- One of six posts that hold a load-carrying deck plate above a rover's belt plate.
- Datum: top face of the belt plate, at the post's axis.
- Above: the deck plate's underside lies at +31 mm. An M6 countersunk screw comes down through it and reaches 8 mm into the post.
- Below: the belt plate is 12 mm thick with a 6.6 mm hole. Under it lies a 4 mm frame tab, and then an M6 nut thread from −16 to −20 mm.
- The belt plate must stay fastened when the deck plate is taken off.
- Load: up to 400 N, push or pull.
- Damp surroundings; fitted with hand tools.
- 360 a year.

The belt must stay put when the deck comes off, so a long screw through everything won't do. The post is a fastener itself: its lower end is an M6 stud that clamps the belt plate, and its upper end is tapped for the deck's screw.

I turn it from 12 mm hexagon bar, so the flats for a spanner are there from the start. Stainless 303 cuts freely and needs no coating in the damp.

The body is 31 mm long, which sets the deck's height. The stud is 22 mm long: 16 mm for plate and tab, 4 mm for the nut, and 2 mm to spare. The upper thread is 14 mm deep in an 18 mm hole, so an 8 mm screw end never bottoms. Strength is no issue, since 400 N on the stud's 20 mm² is 20 MPa.

The part in CadQuery (millimetres):

```python
"""Deck post. Its stud holds the belt down, and stays when the bridge comes off."""

import math

import cadquery as cq

DECK_Z = 284
LID_T = 4
BELT_Z = 229
BELT_T = 12
BELT_TOP = BELT_Z + BELT_T
POST_HEX = 12
POST_STUD_L = 22
POST_TAP = 14
POST_DRILL = 18
BRIDGE_T = 8
BRIDGE_Z = DECK_Z - LID_T - BRIDGE_T
CORE = {6: 5, 8: 6.8}  # tapping drills


def turned(points):
    """Half a section (r, z), revolved about z."""
    return cq.Workplane("XZ").polyline(points).close().revolve(360, (0, 0, 0), (0, 1, 0))


def blind_thread(d, mouth, way, tap, drill):
    """(r, z) of a blind tapped hole, from the drill's point to the mouth."""
    core = CORE[d] / 2
    return [(r, mouth + way * depth) for r, depth in ((0, drill + 0.36 * core), (core, drill), (core, tap), (d / 2, tap), (d / 2, 0))]


POST_L = BRIDGE_Z - BELT_TOP

tip = -POST_STUD_L
stud = turned([(0, tip), (2.2, tip), (3, tip + 0.8), (3, 0), (0, 0)])
hole = turned([*blind_thread(6, POST_L, -1, POST_TAP, POST_DRILL), (0, POST_L)])
post = (
    cq.Workplane("XY")
    .polygon(6, POST_HEX / math.cos(math.pi / 6))
    .extrude(POST_L)
    .union(stud)
    .cut(hole)
)

result = post
```
